This plate closes the top of a small quadcopter's arm joint and carries the rear of its body; 300 are needed a year. From the middle of the four motors, x toward the tail, four 3.5 mm thick arms lie under it. M2 screws come up through each arm at (±7, ±5.5), (±12.75, ±12.75) and (±16.3, ±16.9) and must find their threads here; the first and last of these end 2.5 mm above the arms. Posts 19.5 mm tall stand on it at (22, ±12.7) and (61.5, ±10.2), held by M2 screws from below, and two more posts, 3.5 mm across flats, pass it at (-21.5, ±12.7). A circuit board hangs 4.9 mm above the arms, and an optional board behind it may use a 20 or 25.5 mm square pattern centred near x = 42. The worst load is a 50 N upward knock on an arm at the motor, (44.5, 56.6).

The plate has to hold threads for twelve screws and resist an arm prying upward. It is routed from 2 mm 7075-T6 and anodised. Two millimetres of aluminium gives only five turns of M2 thread, which repeated screwing wears, so steel press nuts go into 3.4 mm seats from above; their 3.48 mm knurled shanks bite, and the screws pull their flanges down onto the plate. Two more seats at (41.5, ±10) serve the rear bay.

A lobe follows each arm to about 42 mm from the motor axis. Without it the arm would be free as far as its outer screw, 49 mm from the motor, and the knock would bend it harder. The front edge stops at x = -17.4 to pass the two front posts.

Rear holes at 2.2 mm match the 25.5 mm board pattern; they miss the 20 mm one by 0.3 mm along x, which a board's soft mounts must take up. Windows along the middle take out mass. Outer edges have 0.3 mm chamfers and every hole a 0.2 mm lead-in on both faces.

The part in CadQuery (millimetres):

```python
"""Middle plate."""

import math
import cadquery as cq

PLATE_T = 2
M2_CLEAR = 2.2
CORNER_R, WINDOW_R, PLATE_EDGE, LEAD_IN = 1.5, 1, 0.3, 0.2
POST_Y = 12.7
MIDDLE_POST = (22, POST_Y)
REAR_POST = (61.5, 10.2)
STACK = 25.5 / 2  # 25.5 x 25.5 M2 board pattern
OUTER_BOLT = (16.3, 16.9)
INNER_BOLT = (7, 5.5)
SPARE_NUT = (41.5, 10)
EAR = [(7, 17, 8), (16.3, 24.4), (19.2, 22.6), (20.4, 17)]  # the lobe along each arm
WAIST = 16.4
WAIST_WINDOW, END_WINDOW = [(-2, 4.5), (2, 4.5), (2, 10), (-2, 10)], [(11.5, 5), (14, 6)]  # under the circuit board
MIDDLE_NOSE = [(-17.4, 12)]
MIDDLE_TAIL = [(24, 15.2), (32.8, 15), (34.8, 12.7), (37, 12.7), (38.8, 15.2), (43, 15.2), (44.8, 13), (47.3, 13), (49.2, 15.6), (56, 15.6), (57.8, 14.2), (61, 14.2), (62.5, 13.7), (67.8, 13.7), (67.8, 6), (63, 5.2), (59.8, 1.6)]
MIDDLE_WINDOWS = [[(26.5, 3.3), (33, 3.3), (32, 5.5), (26.5, 5.5)], [(40.3, 3.3), (43.3, 3.3), (45, 5.7), (38.6, 5.7)], [(49.8, 3.3), (55, 3.3), (56.6, 5.7), (51.2, 5.7)]]
MIDDLE_HOLES = [(29, 12.7), (31.8, 10), (51.5, 10), (54.5, 12.7)]  # other board patterns in the rear bay
NUT_SEAT_D = 3.4
SIDES = (-1, 1)


def pair(*points):
    """Each point on the left and on the right."""
    return [(x, side * y) for x, y in points for side in SIDES]


def four(*points):
    """Each point in all four quarters."""
    return [(sx * x, sy * y) for x, y in points for sx in SIDES for sy in SIDES]


def symmetric(half):
    """A whole outline from its right half, listed from nose to tail."""
    return [*half, *[(x, -y, *r) for x, y, *r in reversed(half)]]


def forward(corners):
    return [(-x, y, *r) for x, y, *r in reversed(corners)]


def contour(corners, radius):
    """A closed outline with rounded corners; a corner's third number is its own radius."""
    points = [c[:2] for c in corners]
    radii = {c[:2]: c[2] if len(c) > 2 else radius for c in corners}
    shape = cq.Sketch().polygon([*points, points[0]])
    for r in sorted(set(radii.values())):
        own = [p for p, corner_r in radii.items() if corner_r == r]
        shape = (
            shape.reset()
            .vertices()
            .filter(lambda v: any(math.dist(p, (v.X, v.Y)) < 1e-4 for p in own))
            .fillet(r)
        )
    return shape.reset()


def window(core, radius=WINDOW_R):
    """The opening that a circle sweeps as its centre covers the core: larger than the core by the radius all round."""
    return cq.Workplane("XY").polyline(core).close().offset2D(radius, "arc")


def both_sides(cores):
    return [[(x, side * y) for x, y in core] for core in cores for side in SIDES]


CLAMP = [*forward(EAR), (0, WAIST, 20), *EAR]
CLAMP_WINDOWS = [*both_sides([WAIST_WINDOW]), symmetric(END_WINDOW), symmetric(forward(END_WINDOW))]
PRESS_NUTS = [*four(INNER_BOLT, (STACK, STACK), OUTER_BOLT), *pair(SPARE_NUT)]  # all fourteen: twelve for the screws through the arms, two for the rear bay
MIDDLE_PLAN = (symmetric([*MIDDLE_NOSE, *CLAMP, *MIDDLE_TAIL]), both_sides(MIDDLE_WINDOWS) + CLAMP_WINDOWS,
               {M2_CLEAR: pair(MIDDLE_POST, *MIDDLE_HOLES, REAR_POST), NUT_SEAT_D: PRESS_NUTS})

corners, cores, holes = MIDDLE_PLAN
plate = (
    cq.Workplane("XY")
    .placeSketch(contour(corners, CORNER_R))
    .extrude(PLATE_T)
    .faces("|Z")
    .edges()
    .chamfer(PLATE_EDGE)
)
for core in cores:
    plate = plate.cut(window(core).extrude(PLATE_T))
for d, places in holes.items():
    for face in (">Z", "<Z"):
        plate = (
            plate.faces(face)
            .workplane(origin=(0, 0, 0))
            .pushPoints(places)
            .cskHole(d, d + 2 * LEAD_IN, 90)
        )

result = plate
```
